The thumb of a prosthetic hand swings 43° on this shaft by a bronze hub with a 5 mm bore, 10.7 mm long. From the far plate's inner face at z = 0, that plate is 2 mm thick with a 3.1 mm hole; the gear frame's arm lies from z = 11 to 14 with a 3.5 mm hole that must set the gears' centre distance, and the near plate from 14 to 16, again with a 3.1 mm hole, with 4 mm of room outside each plate. When someone forces the thumb open, the hub pushes with about 680 N at z = 3 and 225 N at z = 7.5, in nearly the same direction; damp gets in, and the yearly need is 1,500.

The shaft has to be a bearing, a locating pin and a tie between the plates. I turn it from 303 stainless, which machines well and stands damp, and grind the running surface.

The body is 4.96 mm, for 0.04 mm of play in the hub. At z = 11 it steps down to a 3.48 mm spigot, which fits the arm's hole closely. The arm thus places the thumb's axis, and the plates' looser holes don't fight it. An M3 stud 5.3 mm long at each end, plain for its first 1.2 mm, takes a nut, which draws plate and arm against the shoulders.

Taken as supported in the middle of far plate and arm, the far end carries about 560 N. The body then sees 560 × 4 / 12.0 mm³ = 187 MPa. The far stud's root is weakest: with the nut slack, 560 × 1 / 2.65 mm³ = 211 MPa, under the steel's yield of about 240. That holds only for the plain 3 mm: a thread cut up to the shoulder would leave 1.34 mm³, and see about 420 MPa. Tightened with 0.5 N m, the nut pulls with about 830 N, which adds 830 / 7.07 mm² = 117 MPa but keeps the 4.36 mm shoulder shut. The shoulder then shares the bending, 560 × 1 / 8.1 mm³ = 69 MPa, and the root sees 186 MPa at most.

CAD program (CadQuery, mm):

```python
"""Thumb shaft."""

import cadquery as cq

M3 = 3
RUN = 0.04
NEAR_W, FAR_W = 20.5, -13.5  # the plates' inner faces before their joggles; W counts from the hand's own zero, which is the shaft's z = 4.5
NEAR_JOGGLE, FAR_JOGGLE = (-11, 80), (9, 55)  # step, angle
NEAR_LUG_W, FAR_LUG_W = NEAR_W + NEAR_JOGGLE[0], FAR_W + FAR_JOGGLE[0]
ARM_W, ARM_SEAT = (6.5, NEAR_LUG_W), 3.5  # the arm that carries the thumb's shaft
PIVOT_D = 5
STUD_L = 5.3


def half_section(points):
    """A turned piece's half section from (diameter, z)."""
    return cq.Workplane("XZ").polyline([(d / 2, z) for d, z in points]).close()


def pivot_section(length, spigot=0.0, play=RUN):
    """A shaft between two plates, with an M3 stud at each end; the thumb's passes the frame's arm with a spigot."""
    stud = [(M3, 0), (M3, 0.35 - STUD_L), (M3 - 0.7, -STUD_L), (0, -STUD_L)]
    end, near = [(PIVOT_D - play, 0.3), (PIVOT_D - play - 0.6, 0), *stud], stud[1:]
    if not spigot:
        return end[::-1] + [(d, length - z) for d, z in end]
    step = [(PIVOT_D - play, spigot + 0.15), (PIVOT_D - play - 0.3, spigot), (ARM_SEAT - 0.02, spigot), (ARM_SEAT - 0.02, 0.5), (M3, 0.2)]
    return end[::-1] + [(d, length - z) for d, z in step + near]


result = half_section(pivot_section(NEAR_LUG_W - FAR_LUG_W, ARM_W[1] - ARM_W[0])).revolve(360, (0, 0, 0), (0, 1, 0))
```
